Behind a floor scrubber's brushes, this blade gathers the water so that suction can lift it. It wears, and cleaners replace it.

Heights are above the floor, angles from the blade's middle, in mm:
- It lies on the outside of a curved steel wall: radius 511, 49.5 degrees to each side, from 22 to 58 high.
- A beam closes the space above 58.
- Five M5 screws stand 42 high, at 0, ± 22 and ± 44 degrees, and press a curved strap (30 to 56 high, 51 degrees to each side) against it.
- A front blade meets its inner face at 53 degrees on each side and must close there.
- It should wipe at least 780 wide, and follow tile joints and small dips.
- Its drag must stay under 100 N.
- 300 a year, plus spares.

A blade that bends to its wall needs no mould. It is laser-cut as a flat strip from 4 mm natural rubber, about 1,020 long and 62 high, and takes its curve when the strap is screwed on. Natural rubber is supple and wears well, though oil will swell it.

The strip runs 57 degrees to each side, so it passes the front blade's contact by 4 degrees and closes the chamber. Its tips are 864 apart.

It reaches 4 below floor level. With 34 free under the strap, the lip therefore lies back and can follow a dip before it lifts. Drag on a wet floor has to be tested.

The five 6 mm holes are symmetrical about the middle. A worn blade can be turned inside out to bring the unworn corner of its lip to the floor, which gives it a second life.

The model, in CadQuery:

```python
"""Rear blade."""

from math import cos, radians, sin
import cadquery as cq

BLADE_CENTRE, BLADE_R, BLADE_SPAN = (75, 0), 511, 57
BLADE_TOP = 58
STRAP_Z = 42
LIP = 4
BLADE_SCREWS = (-44, -22, 0, 22, 44)


def polar(r, angle, centre=(0, 0)):
    return (centre[0] + r * cos(radians(angle)), centre[1] + r * sin(radians(angle)))


def strip_seat(offset, angle):
    """A plane on the rear wall, that far out from its blade's side."""
    return cq.Plane(
        origin=(*polar(BLADE_R + offset, 180 + angle, BLADE_CENTRE), STRAP_Z),
        xDir=(0, 0, 1),
        normal=(*polar(1, 180 + angle), 0),
    )


offsets = (0, 4)
span = BLADE_SPAN
low = -LIP
high = BLADE_TOP
hole_d = 6
reach = 9

r0, r1 = (BLADE_R + o for o in offsets)
part = (
    cq.Workplane("XY", origin=(*BLADE_CENTRE, low))
    .moveTo(*polar(r1, 180 - span))
    .threePointArc(polar(r1, 180), polar(r1, 180 + span))
    .lineTo(*polar(r0, 180 + span))
    .threePointArc(polar(r0, 180), polar(r0, 180 - span))
    .close()
    .extrude(high - low)
)
for angle in BLADE_SCREWS:
    part = part.cut(
        cq.Workplane(strip_seat(0, angle)).circle(hole_d / 2).extrude(reach, both=True)
    )

result = part
```
